A linear actuator in a child's prosthetic arm closes the thumb by a cord. Wanted is the piece between rod and cord, with a way to set the cord's length.

- Rod end: flattened to 3 mm, from 3.5 mm below its eye to 4.5 mm above; the eye takes an M3 bolt.
- Cord: 0.5 mm braided polyethylene, arriving from below in line with the rod's axis.
- The cord is set with a hand tool from the back of the hand, along the bolt's axis, through an opening 18.5 mm below the eye when the rod is out.
- Pull 30 N, 40 N at most. The cord also goes slack and must not come off.
- It travels 20 mm, through a passage 12 mm wide and a slot 9 mm wide at the rod's guide.
- 20 pieces a year.

Knots can't be set to a fraction of a millimetre inside a hand, so the cord is pinched under a screw. A boss of 7 mm, 18.5 mm below the eye, takes an M2.5 insert. Its face lies 0.3 mm to the palm's side of the rod's axis, so the clamped cord stays in line with the pull.

Below the boss the cord comes up through a closed eye of 1.2 mm. When it goes slack, it can't slip off round the screw.

The stem is cut away in front of the boss to let the hex key in, which leaves 3.4 x 5.5 mm, with its middle 2 mm off the cord's line. At 40 N that is 2 MPa of pull and 7.5 MPa of bending, well within PA12.

The upper end is a fork with a 3.4 mm slot and 2 mm cheeks, 8 mm wide, which passes the 9 mm slot. Fork, boss and eye in one small piece suit sintering, as no supports are needed.

The model, in OpenSCAD:

```openscad
// Thumb yoke.

$fn = 96;

PLAY = 0.2;  // between printed pieces
LEAD_IN = 0.5;
FAR = 60;  // a cut that runs right through
CORE_BORE = 1.2;
ROD_FLAT = 3;
EYE_R = 3.5;
YOKE_T = 7.4;
YOKE_W = 8;
YOKE_DROP = 18.5;  // from the rod's eye to the pinch screws, which stand in the hand cover's opening when the rods are out
PINCH_D = 7;
PINCH_X = [-5.3, -0.3];
FAIRLEAD_W = 4;
FAIRLEAD_Z = [-4.8, -3.2];
LINK_W = 5.5;
eps = 0.01;

function both(size) = [-size / 2, size / 2];

// A box between two values on each axis.
module block(xs, ys, zs) {
    translate([xs[0], ys[0], zs[0]])
        cube([xs[1] - xs[0], ys[1] - ys[0], zs[1] - zs[0]]);
}

// An upright slot from one centre down to another.
module slot(width, end) {
    hull() {
        circle(d = width);
        translate([0, end]) circle(d = width);
    }
}

// A yoke's fork for the rod's eye, and its stem down to a round end.
module clevis(width, end) {
    difference() {
        rotate([90, 0, 90])
            linear_extrude(YOKE_T, center = true)
                difference() {
                    union() {
                        slot(YOKE_W, -YOKE_W / 2);
                        slot(width, end);
                    }
                    circle(1.6);
                }
        block(both(ROD_FLAT + 2 * PLAY), both(YOKE_W + 2 * eps), [-EYE_R - LEAD_IN, YOKE_W]);
    }
}

// A tendon comes up through a closed fairlead, is drawn just taut, wound once round its screw and pinched under the washer: so it is set, and can't come off when slack.
// The seat is added to the children, and its holes run through them.
module pinch_seat(z) {
    length = PINCH_X[1] - PINCH_X[0];
    back = -FAIRLEAD_W / 2 - LEAD_IN;
    difference() {
        union() {
            children();
            translate([PINCH_X[1], 0, z])
                rotate([0, -90, 0])
                    cylinder(d = PINCH_D, h = length);
            rotate([90, 0, 0])
                linear_extrude(FAIRLEAD_W, center = true)
                    polygon([
                        [back, z + FAIRLEAD_Z[0]],
                        [FAIRLEAD_W / 2, z + FAIRLEAD_Z[0]],
                        [FAIRLEAD_W / 2, z + FAIRLEAD_Z[1]],
                        [PINCH_X[1], z + FAIRLEAD_Z[1]],
                        [PINCH_X[1], z],
                        [back, z]
                    ]);
        }
        translate([0, 0, z + FAIRLEAD_Z[0] - eps])
            cylinder(d = CORE_BORE, h = FAIRLEAD_Z[1] - FAIRLEAD_Z[0] + 2 * eps);
        translate([PINCH_X[1] + eps, 0, z])
            rotate([0, -90, 0])
                cylinder(d = 3.5, h = length + 2 * eps);
    }
}

module yoke() {
    pinch_seat(-YOKE_DROP)
        difference() {
            clevis(LINK_W, -YOKE_DROP);
            block([PINCH_X[1], YOKE_T], both(YOKE_W), [-FAR, PINCH_D / 2 + LEAD_IN - YOKE_DROP]);
        }
}

yoke();
```
